- What it does: takes the last of the piston's motion at the end of an air cylinder's stroke, so that metal never meets metal.
- Datum: the cap's end face, 62.9 mm across. A groove in it, 51.2 mm in mean diameter, is 2 mm deep, 7 mm wide at the floor and 6 mm at the mouth.
- The groove runs round 330 degrees, with a 7.2 mm round pocket at each end. Four blind holes, 3.7 mm across and 19 degrees apart, open in its floor, the first of them in an end pocket; they run up to 8.7 mm below the floor. A 2.5 mm air hole opens in the gap, and air must reach it until the piston stops.
- The piston's flat face must stop 0.8 mm from the end face.
- Load: 3,117 N, pressed evenly, after arriving at up to 250 mm/s.
- Greasy compressed air, up to 1.0 MPa, -20 to 70 °C.
- It must go in by hand and stay in when the air reverses.
- Two per cylinder, 40,000 a year.

Rubber in a groove that narrows toward its mouth needs no glue, so the pad is a moulded ring with a matching foot. I choose nitrile for the grease, at 90 Shore A for the load.

The ring is open over the 30 degrees round the air hole. That alone would support the piston on one side more than the other. So the raised part is also cut away over 30 degrees opposite, and this second channel balances the first.

The top is 5.3 mm wide between its rounded edges and stands 0.8 mm proud. Over the remaining 300 degrees it offers about 710 mm², so full thrust presses it with 4.4 MPa.

The foot has 0.05 mm of play on each flank. A hollow in its underside, 2 mm wide and 0.7 mm deep, vents the groove's floor, so trapped air can't push the pad out.

The model, in CadQuery:

```python
"""Stop pad. An open ring, snapped into the dovetail groove in the cap's end face; z = 0 on the groove's floor, 2 mm below that face. A channel opposite the gap balances it, and a hollow vents the floor."""

import math
import cadquery as cq

BORE = 63
EDGE_BREAK = 0.3
PAD_R, PAD_DEPTH, PAD_GAP = 25.6, 2, 30  # the stop pad's groove leaves so many degrees free for the air hole
DOVETAIL_W = 7
DOVETAIL_ANGLE = 76
PAD_RISE = 0.8  # the stop pad stands so far above the cap's end face
PAD_PLAY, PAD_HOLLOW_W, PAD_HOLLOW_H = 0.05, 2, 0.7


def tan(degrees):
    return math.tan(math.radians(degrees))


DOVETAIL_MOUTH = DOVETAIL_W - 2 * PAD_DEPTH / tan(DOVETAIL_ANGLE)

foot, neck, top, hollow = DOVETAIL_W / 2 - PAD_PLAY, DOVETAIL_MOUTH / 2 - PAD_PLAY, PAD_DEPTH + PAD_RISE, PAD_HOLLOW_W / 2
side = [(hollow - EDGE_BREAK, PAD_HOLLOW_H), (hollow, 0), (foot, 0), (neck, PAD_DEPTH), (neck, top)]
outer, inner = ([(PAD_R + way * r, z) for r, z in side] for way in (1, -1))

# The foot's and the top's corners are rounded
section = (
    cq.Sketch()
    .polygon([*outer, *reversed(inner), outer[0]])
    .vertices("<X or >X or >Y")
    .fillet(0.3)
    .reset()
)

# A section turned about z, with the stop pad's gap left open toward +x
ring = (
    cq.Workplane("XZ")
    .placeSketch(section)
    .revolve(360 - PAD_GAP, (0, 0, 0), (0, 1, 0))
    .rotate((0, 0, 0), (0, 0, 1), PAD_GAP / 2)
)

channel = (
    cq.Workplane("XY", origin=(0, 0, PAD_DEPTH))
    .polyline([(0, 0), (-BORE, BORE * tan(PAD_GAP / 2)), (-BORE, -BORE * tan(PAD_GAP / 2))])
    .close()
    .extrude(PAD_RISE)
)

result = ring.cut(channel)
```
